All supply lines of a robot arm enter through one removable panel at the back of its base. Positions are from the panel's centre, seen from behind, u right and v up.

- The base has an opening of 176 × 98 mm and eight M5 threads at u ±32 and ±96, v ±57. A 1 mm rubber gasket lies between.
- Two rectangular connectors: foot 43 × 113, body behind the panel 30 × 72, four M4 screws on 32 × 103, locking levers 48 wide.
- Two M12 bulkhead air fittings with 17 mm hexagons.
- A battery box outside: body 40 × 62, two M3 screws 50 apart, lead spout 6 mm across and 25 below its centre.
- Its circuit board inside: 56 × 44, four M3 standoffs on 46 × 34.
- A fitter draws the panel out and wires it by hand. IP54, oil mist.
- 300 a year.

A flat 216 × 128 mm plate covers the opening with 20 mm to spare at each end and 15 above and below, enough for gasket and screws. I laser cut it from 4 mm S235, because that thickness takes the M4 and M3 threads directly. Only the air fittings then need nuts behind the panel.

The connectors stand at u −60 and −4. At 56 mm apart there are 8 mm between their levers, and the 13 mm between their feet lets an M5 head sit there. Their cut-outs are 35 × 82, hidden under the feet.

The right side takes the rest. The battery box sits at u 56, v 14, with a 7 mm hole for its spout behind it. The board's four threads go right through the plate and come out in the open, 3 mm beside the box's body. To keep oil mist out, the standoffs go in with thread sealant. That can crack the box's ABS, so its two screws get silicone liquid gasket on their threads instead, and a bead of the same goes round the spout. The air fittings go below at u 44 and 72, v −34, clear of the board. Their 13.5 mm holes get a bead too, under the hexagons.

Small threads are tapped in a jig. Tumbling takes the edges off for the fitter's hands, and zinc keeps off rust.

The part in CadQuery (millimetres):

```python
"""Connector plate."""

import cadquery as cq

CLEARANCE = {3: 3.4, 4: 4.5, 5: 5.5, 6: 6.6, 8: 9, 10: 11, 12: 13.5, 16: 17.5}


def grid(us, vs):
    return [(u, v) for u in us for v in vs]


PANEL_T, PANEL_SIZE = 4, (216, 128)
PANEL_SCREWS = grid((-96, -32, 32, 96), (-57, 57))
CONNECTORS, CONNECTOR_CUTOUT, CONNECTOR_HOLES = (-60, -4), (35, 82), grid((-16, 16), (-51.5, 51.5))  # power and signal: rectangular connectors size 16B
CONNECTOR_SCREWS = [(u + du, v) for u in CONNECTORS for du, v in CONNECTOR_HOLES]
AIR_INLETS = grid((44, 72), (-34,))
BATTERY_AT = (56, 14)
BATTERY_LEAD_D = 7
BATTERY_LEAD_V = -25
BATTERY_SCREWS = [(BATTERY_AT[0] + du, BATTERY_AT[1]) for du in (-25, 25)]
BOARD_HOLES = grid((-23, 23), (-17, 17))
STANDOFFS = [(BATTERY_AT[0] + du, BATTERY_AT[1] + dv) for du, dv in BOARD_HOLES]


def tapped(points, size):
    """The threads that the screws go into, at their major diameter."""
    return holes(points, size)


def holes(points, d):
    return cq.Workplane("XY").pushPoints(points).circle(d / 2).extrude(PANEL_T)


def passing(points, size):
    return holes(points, CLEARANCE[size])


def connector_plate_blank():
    cutouts = (
        cq.Workplane("XY")
        .pushPoints([(u, 0) for u in CONNECTORS])
        .rect(*CONNECTOR_CUTOUT)
        .extrude(PANEL_T)
        .edges("|Z")
        .fillet(4)
    )
    return (
        cq.Workplane("XY")
        .rect(*PANEL_SIZE)
        .extrude(PANEL_T)
        .edges("|Z")
        .fillet(6)
        .cut(cutouts)
        .cut(passing(PANEL_SCREWS, 5))
        .cut(passing(AIR_INLETS, 12))
        .cut(holes([(BATTERY_AT[0], BATTERY_AT[1] + BATTERY_LEAD_V)], BATTERY_LEAD_D))
    )


result = (
    connector_plate_blank()
    .cut(tapped(CONNECTOR_SCREWS, 4))
    .cut(tapped(BATTERY_SCREWS, 3))
    .cut(tapped(STANDOFFS, 3))
)
```
